Behind the fixed plate of a film bending tester sits a block that holds the plate upright on its stand. Taking x from the plate's back, y from the centreline and z from the stand's top, the stand leaves a seat 18 deep and 150 wide, with M4 threads at x 10, y -65, 0 and 65, and 4 mm pins standing 4 high at x 10, y ±45; the plate brings M4 screws at y ±20 and ±55, z 7.5, that reach 6 mm past its back, and a 4 mm pin standing 4 mm out at y 0, z 6, and its foot must rest on the stand and not on the pin. Film pushes the plate back with 30 N at z 95, a stalled motor with 850 N at z 10, and the laboratory builds call for twenty blocks a year.

I fill the seat with a milled 6061-T6 bar, 18 x 150, and make it 15 high, which puts the plate's screws at mid-height. When film pushes at the top, the plate pivots on the bar's upper edge, which its chamfer puts at z 14.5: 30 N x 80.5 mm / 7 mm is 345 N, or 86 N on each of four M4 screws. Threads 7.5 deep take their 6 mm.

The plate's pin slides into a keyway 4.04 wide and 8.5 high. It is open below, so it fixes the plate sideways and leaves its foot free to stand.

Underneath, one stand pin has a close hole and the other a slot along y. Both still block movement in x, so at stall each carries 425 N, about 30 MPa on the hole's wall. Three M4 screws from above have sunk heads. The face behind the plate is held flat and square to the underside within 0.015 mm, as it sets the plate upright.

The part in CadQuery (millimetres):

```python
"""Ledge."""

import math
import cadquery as cq

PITCH = {3: 0.5, 4: 0.7, 5: 0.8}
CORE = {3: 2.5, 4: 3.3, 5: 4.2}
CLEARANCE = {3: 3.4, 4: 4.5, 5: 5.5}
COUNTERBORE = {3: 6, 4: 8, 5: 9.5}
SUNK = {3: 3.5, 4: 4.5, 5: 5.5}
RUN_OUT = 2  # pitches of drilled hole under a blind thread
POINT_ANGLE = 118
DOWEL_PROUD = 4
DOWEL_SLIP, DOWEL_SLOT_L, DOWEL_ROOM = 4.04, 6, 5  # the loose part's hole and slot
DOWEL_CORE, DOWEL_CORE_PAST = 3.8, 1
EDGE = 0.5  # chamfer of the outer edges
LEAD_IN = 0.3
JAW_W = 150
JAW_T = 20
BACKING_T = 15  # height of the ledge
JAW_SCREW_Y = (20, 55)
JAW_TAP_DEEP = 7.5
JAW_SCREWS = [(0, side * y, BACKING_T / 2) for y in JAW_SCREW_Y for side in (-1, 1)]
KEYWAY_H = 8.5
RISER_L = 38
LEDGE_L = RISER_L - JAW_T
LEDGE_SCREW_X = 8
LEDGE_SCREW_Y = (-65, 0, 65)
LEDGE_HOLES = [(LEDGE_L - LEDGE_SCREW_X, y) for y in LEDGE_SCREW_Y]
LEDGE_DOWEL_HOLES = [(LEDGE_L - LEDGE_SCREW_X, y, 0) for y in (-45, 45)]


def point_length(d):
    return d / 2 / math.tan(math.radians(POINT_ANGLE / 2))


def tapped(size, deep):
    """A blind thread with its core hole, from the origin along +X."""
    core = CORE[size]
    core_deep = deep + RUN_OUT * PITCH[size]
    return (
        cq.Workplane("XY")
        .polyline([
            (0, 0),
            (0, size / 2),
            (deep, size / 2),
            (deep, core / 2),
            (core_deep, core / 2),
            (core_deep + point_length(core), 0),
        ])
        .close()
        .revolve(360, (0, 0), (1, 0))
    )


def blind_reamed(d, deep):
    """A fitted bore with its lead-in and core hole, from the origin along +Z."""
    core_deep = deep + DOWEL_CORE_PAST
    return (
        cq.Workplane("XZ")
        .polyline([
            (0, 0),
            (d / 2 + LEAD_IN, 0),
            (d / 2, LEAD_IN),
            (d / 2, deep),
            (DOWEL_CORE / 2, deep),
            (DOWEL_CORE / 2, core_deep),
            (0, core_deep + point_length(DOWEL_CORE)),
        ])
        .close()
        .revolve(360, (0, 0), (0, 1))
    )


ledge = (
    cq.Workplane("XY")
    .box(LEDGE_L, JAW_W, BACKING_T, centered=(False, True, False))
    .faces("|Z")
    .edges()
    .chamfer(EDGE)
    .faces(">Z")
    .workplane(origin=(0, 0, BACKING_T))
    .pushPoints(LEDGE_HOLES)
    .cboreHole(CLEARANCE[4], COUNTERBORE[4], SUNK[4])
)

for screw in JAW_SCREWS:
    ledge = ledge.cut(tapped(4, JAW_TAP_DEEP).translate(screw))

# In the underside: a hole for one dowel, and for the other a slot that points at it.
hole, slot = LEDGE_DOWEL_HOLES
ledge = ledge.cut(blind_reamed(DOWEL_SLIP, DOWEL_ROOM).translate(hole))
ledge = ledge.cut(
    cq.Workplane("XY")
    .center(*slot[:2])
    .slot2D(DOWEL_SLOT_L, DOWEL_SLIP, 90)
    .extrude(DOWEL_ROOM)
)

# Takes the dowel of a bending plate; it is open below, so that the plate stands on its foot.
ledge = ledge.cut(
    cq.Workplane("XY")
    .slot2D(2 * DOWEL_PROUD + DOWEL_SLIP, DOWEL_SLIP)
    .extrude(KEYWAY_H)
)

result = ledge
```
